Opens and shuts the outlet of a glue valve.

- Datum: the mouth of the seat's cone. The cone is 90 degrees, 2.4 mm at the mouth, and runs into a 1.5 mm hole. The seat is soft stainless steel and can be replaced.
- Drive: a piston with an M3 hole, 7 mm deep, that starts 90 mm above the datum when shut.
- Between them are O-rings for a 3 mm stem at 28 and 71 mm, a packing from 29 to 34 mm and a guide bush of 3.1 mm bore from 72 to 78 mm.
- Stroke 2 mm, many times a minute.
- Closing force: 57 N from a spring alone, up to 275 N with air.
- Glue at up to 6 bar, sometimes with fillers that scratch.
- 300 a year.

Fillers and seals both wear the stem, and the point has to keep its shape while the seat gives. So the needle is 420 stainless, turned from wire, hardened, then ground on stem and point.

The stem is 3 mm throughout, as the seals and bush ask. At 275 N it carries 39 MPa, and 55 MPa in its thread. Its longest free length, 38 mm between packing and bush, would buckle only near 5 kN.

The point is a 90 degree cone like the seat's, so it beds on the whole ring between 1.5 and 2.4 mm. 275 N on that ring's 2.8 mm² is about 100 MPa, enough to bed the soft seat without crushing it. The cone ends in a 0.8 mm flat, which enters the hole freely and is less fragile than a sharp tip.

The top 6 mm is threaded M3 and chamfered. The whole needle is 96.8 mm long.

CAD program (CadQuery, mm):

```python
"""Needle."""

import cadquery as cq

NEEDLE_D = 3
NEEDLE_TOP = 96
SEAT_CONE = 2.4


def turned(profile):
    """Revolves (radius, z) corners about z."""
    return cq.Workplane("XZ").polyline(profile).close().revolve(360, (0, 0, 0), (0, 1, 0))


def solid_of(profile):
    return [(0, profile[0][1]), *profile, (0, profile[-1][1])]


NEEDLE = [(SEAT_CONE / 2 - 0.8, -0.8), (NEEDLE_D / 2, (NEEDLE_D - SEAT_CONE) / 2), (NEEDLE_D / 2, NEEDLE_TOP - 0.4), (NEEDLE_D / 2 - 0.4, NEEDLE_TOP)]

result = turned(solid_of(NEEDLE))
```
